We need the shell that anchors a powered wrist linkage to the back of a forearm; 30 a year. Datum: the linkage's pivot axis, x toward the hand, y away from the thumb, z up. Skin is at z −20, under 2 mm of padding.

- Pivot bracket: base 35 × 27, underside at z −14, four M2.5 screws on 27 × 19.
- Rubber buffer, 10 across and 3 thick, top at x 26, z −5.7; takes 50 N downward.
- Circuit board 48 × 26 × 1.6, centre x −61, y −5.5, underside z −13. Two M2 screws, at (−9, −2.5) and (20, −2.5) from its centre. Parts stand 7.4 above it, the supply's latching ramp 8.8. Three plugs leave toward +y, from sockets 12.5 wide at x −15, 0 and 15 from its centre; the supply toward −x, from one 9.6 wide at y −6.5. The same two screws clamp a separate cover over the board, its underside at z −3.7, with an opening for the ramp.
- Three 3.2 mm leads, 4.6 apart, pass x −27 from y 22 outward at z −9.3.
- Two 25 mm straps, starting at x −80 and 2.

Arms vary in width. Stay within x −105 to 37. Expect sweat.

Shell, board housing and lead clips belong in one piece, and 30 a year won't pay for a mould, so it is printed in PA12 powder.

The shell is 2.5 mm thick and runs from x −90 to 33. A 24 mm flat back bends down 22° at each side and stays open below, so arm width doesn't matter. Each strap passes through a 26 × 3 mm slot and turns round a rounded 5 × 3.5 mm rim.

Under the bracket the wall grows to 4 mm for threaded inserts. A pocket between them leaves a 1.6 mm floor and saves mass, since the bracket bridges it. The buffer sits in a 0.8 mm recess on a 13 mm column that carries its 50 N straight into the shell.

The board lies in a pod with 2 mm walls, on two bosses, with openings for its plugs. The comb's mouths are 2.7 mm wide, so the 3.2 mm leads snap in.

The part in CadQuery (millimetres):

```python
"""Cuff."""

import math

import cadquery as cq

LINK_SLOPE = 41
CUFF_SLOPE = 4
STOP_SWING = 36.4
PLUG_L = 6.5
HEADER_W = 12.5
HEADER_T = 4.2
HEADER_DEPTH = 4.5
INLET_W = 9.6
INSERT_WALL = 1  # a heat-set insert's hole is its thread plus this
LEAD_D, LEAD_BEND = 3.2, 10  # four cores of 0.2 mm2, each 1 across, in a jacket 0.4 thick
BUFFER_D, BUFFER_T = 10, 3
BASE_W = 27
BASE_T = 2.5
PIVOT_H = 11.5
FOOT_HOLES = [(x, y) for x in (-13.5, 13.5) for y in (-9.5, 9.5)]
BAR_D = 12
BLOCK_T = 4
SHELL_T = 2.5
PAD_T = 2
BLOCK_TOP = -PIVOT_H - BASE_T
SKIN = BLOCK_TOP - BLOCK_T - PAD_T
WING, STRAP_SLOT, RIM = 9, 3, (5, 3.5, 1.5)  # a flat wing at each side has the slots and ends in a round rim (width, height, radius)
SLOT_FROM, STRAP_PLAY = WING - RIM[0] - STRAP_SLOT, 0.5
ARM_FLAT = 12
ARM_R = 25
ARM_WRAP = 22
CUFF_FROM = -90
CUFF_TO = 33
REAR_STRAP = (-80, -55)
FRONT_STRAP = (2, 27)
BLOCK_END = 19.5
STOP_X = 26
SEAT_POCKETS, FLOOR_T = [(20, 23), (31, 12)], 1.6  # under the bracket, between its four inserts; the floor there and in the pod
BOARD_L = 48
BOARD_W = 26
BOARD_T = 1.6
BOARD_HOLES = [(-9, -2.5), (20, -2.5)]
POD_X = -61
POD_Y = -5.5
POD_WALL = 2
POD_GAP = 0.5
POD_BOSS = 2.5
POD_ROOM = 7.6
POD_L, POD_W = BOARD_L + 2 * (POD_GAP + POD_WALL), BOARD_W + 2 * (POD_GAP + POD_WALL)
BOARD_Z = SKIN + PAD_T + SHELL_T + POD_BOSS
OUTLETS = (15, 0, -15)
INLET_Y = -6.5
OUTLET_ROW = OUTLETS[0] - OUTLETS[-1] + HEADER_W
CLIP_T, CLIP_PITCH, CLIP_MOUTH, CLIP_LIP = 4, 4.6, 2.7, 2.4
COMB_X, LANE_Z = -27, BOARD_Z + BOARD_T + HEADER_T / 2
LANES = [POD_Y + POD_W / 2 + PLUG_L - HEADER_DEPTH + LEAD_BEND + k * CLIP_PITCH for k in range(3)]

BUFFER = cq.Location((0, 0, 0), (0, 1, 0), -(LINK_SLOPE - STOP_SWING - CUFF_SLOPE)) * cq.Location(
    (STOP_X, 0, -BAR_D / 2 - BUFFER_T)
)  # from the cuff's pivot

WRAP_SIN, WRAP_COS = math.sin(math.radians(ARM_WRAP)), math.cos(math.radians(ARM_WRAP))
CUFF_WING = cq.Plane(
    origin=(0, ARM_FLAT + ARM_R * WRAP_SIN, SKIN - ARM_R + ARM_R * WRAP_COS),
    xDir=(0, WRAP_COS, -WRAP_SIN),
    normal=(1, 0, 0),
)


def back_section(start, end, low, high, width=WING):
    """The layer from low to high above the skin on the back of a limb, out to this width of both wings."""

    def at(along, up):
        point = CUFF_WING.toWorldCoords((along, up))
        return point.y, point.z

    return (
        cq.Workplane("YZ", origin=(start, 0, 0))
        .moveTo(0, SKIN + low)
        .lineTo(ARM_FLAT, SKIN + low)
        .tangentArcPoint(at(0, low), relative=False)
        .lineTo(*at(width, low))
        .lineTo(*at(width, high))
        .lineTo(*at(0, high))
        .tangentArcPoint((ARM_FLAT, SKIN + high), relative=False)
        .lineTo(0, SKIN + high)
        .close()
        .extrude(end - start)
        .mirror("XZ", union=True)
    )


def cut_at_straps(straps, reach):
    """What is cut from both wings at each strap, outward from the slot's inner edge."""
    cuts = cq.Workplane("XY")
    for start, end in straps:
        cuts = cuts.union(
            cq.Workplane(CUFF_WING)
            .workplane(offset=start - STRAP_PLAY)
            .center(SLOT_FROM + reach / 2, PAD_T)
            .rect(reach, 4 * SHELL_T)
            .extrude(end - start + 2 * STRAP_PLAY)
        )
    return cuts.mirror("XZ", union=True)


def half_shell(start, end, straps):
    """Lies open on the back of a limb of any width; the straps pass round its rims and take up the girth."""
    rims = (
        cq.Workplane(CUFF_WING)
        .workplane(offset=start)
        .center(WING - RIM[0] / 2, PAD_T + RIM[1] / 2)
        .rect(RIM[0], RIM[1])
        .extrude(end - start)
        .edges("|X")
        .fillet(RIM[2])
        .mirror("XZ", union=True)
    )
    shell = (
        back_section(start, end, PAD_T, PAD_T + SHELL_T, WING - RIM[0] / 2)
        .cut(cut_at_straps(straps, STRAP_SLOT + RIM[0]))
        .union(rims)
    )
    outline = (
        cq.Workplane("XY", origin=((start + end) / 2, 0, 0))
        .rect(end - start, shell.val().BoundingBox().ylen + 1)
        .extrude(2 * SKIN)
        .edges("|Z")
        .fillet(3)
    )
    return shell.intersect(outline)


def bracket_block(end):
    """The flat seat under a bracket; it runs on to x = end."""
    return (
        cq.Workplane("XY", origin=((end - BLOCK_END) / 2, 0, BLOCK_TOP))
        .rect(end + BLOCK_END, BASE_W + 3)
        .extrude(-BLOCK_T + 0.5)
        .edges("|Z")
        .fillet(3)
    )


def seat_hollows():
    """What is cut from a bracket's seat: holes for the inserts, and a pocket that the bracket's base bridges."""
    seat = cq.Workplane("XY", origin=(0, 0, BLOCK_TOP))
    hollows = seat.pushPoints(FOOT_HOLES).circle((2.5 + INSERT_WALL) / 2).extrude(-BLOCK_T - 1)
    for size in SEAT_POCKETS:
        pocket = (
            cq.Workplane("XY", origin=(0, 0, BLOCK_TOP))
            .rect(*size)
            .extrude(FLOOR_T - BLOCK_T)
            .edges("|Z")
            .fillet(2)
        )
        hollows = hollows.union(pocket)
    return hollows


def clip_cut(y):
    """What is cut to leave an open ring that grips the lead's jacket; its mouth, with a lead-in, is up on this part."""
    half = [(CLIP_MOUTH / 2, 0), (CLIP_MOUTH / 2, CLIP_LIP - 0.7), (CLIP_MOUTH / 2 + 0.4, CLIP_LIP + 0.1)]
    mouth = (
        cq.Workplane("YZ", origin=(COMB_X, y, LANE_Z))
        .polyline(half + [(-x, z) for x, z in reversed(half)])
        .close()
        .extrude(CLIP_T, both=True)
    )
    return cq.Workplane("YZ", origin=(COMB_X, y, LANE_Z)).circle(LEAD_D / 2).extrude(CLIP_T, both=True).union(mouth)


rim, floor = BOARD_T + POD_ROOM, POD_BOSS + SHELL_T - FLOOR_T
near, far, foot = LANES[0] - CLIP_PITCH * 2 / 3, LANES[-1] + CLIP_PITCH * 2 / 3, SKIN + PAD_T

pod = (
    cq.Workplane("XY", origin=(POD_X, POD_Y, foot))
    .rect(POD_L, POD_W)
    .extrude(rim + POD_BOSS + SHELL_T)
    .edges("|Z")
    .fillet(3)
)

# comb for the three leads
comb = (
    cq.Workplane("YZ", origin=(COMB_X, 0, 0))
    .polyline(
        [
            (near, foot),
            (LANES[1], foot - SHELL_T),
            (far, LANE_Z - CLIP_LIP),
            (far, LANE_Z + CLIP_LIP),
            (near, LANE_Z + CLIP_LIP),
        ]
    )
    .close()
    .extrude(CLIP_T / 2, both=True)
)

# seat of the flexion stop
stop_seat = (
    cq.Workplane(cq.Plane(BUFFER * cq.Location((0, 0, 0.8))))
    .circle(BUFFER_D / 2 + 1.5)
    .extrude(-(BUFFER.toTuple()[0][2] - foot))
    .moveTo(0, 0)
    .circle(BUFFER_D / 2 + 0.2)
    .cutBlind(-0.8)
)

cuff = (
    pod.union(comb)
    .union(stop_seat)
    .cut(back_section(CUFF_FROM, CUFF_TO, -SHELL_T, PAD_T + SHELL_T / 2))
    .union(half_shell(CUFF_FROM, CUFF_TO, (REAR_STRAP, FRONT_STRAP)))
    .union(bracket_block(STOP_X))
    .cut(seat_hollows())
)

pod_room = (
    cq.Workplane("XY", origin=(POD_X, POD_Y, BOARD_Z - floor))
    .rect(POD_L - 2 * POD_WALL, POD_W - 2 * POD_WALL)
    .extrude(rim + floor)
    .edges("|Z")
    .fillet(1)
)
board = cq.Workplane("XY", origin=(POD_X, POD_Y, BOARD_Z))
bosses = board.pushPoints(BOARD_HOLES).circle(3).extrude(-floor, combine=False)
boss_holes = board.pushPoints(BOARD_HOLES).circle((2 + INSERT_WALL) / 2).extrude(-(POD_BOSS + 1.5), combine=False)
outlet = cq.Workplane("XY", origin=(POD_X, POD_Y + POD_W / 2, BOARD_Z + BOARD_T - 0.1)).box(
    OUTLET_ROW + 0.5, 2 * POD_WALL + 1, rim, centered=(True, True, False)
)
inlet = cq.Workplane("XY", origin=(POD_X - POD_L / 2, POD_Y + INLET_Y, BOARD_Z + BOARD_T - 0.1)).box(
    2 * POD_WALL + 1, INLET_W + 0.8, rim, centered=(True, True, False)
)
cuff = cuff.cut(pod_room).union(bosses).cut(boss_holes).cut(outlet).cut(inlet)

for y in LANES:
    cuff = cuff.cut(clip_cut(y))

result = cuff
```
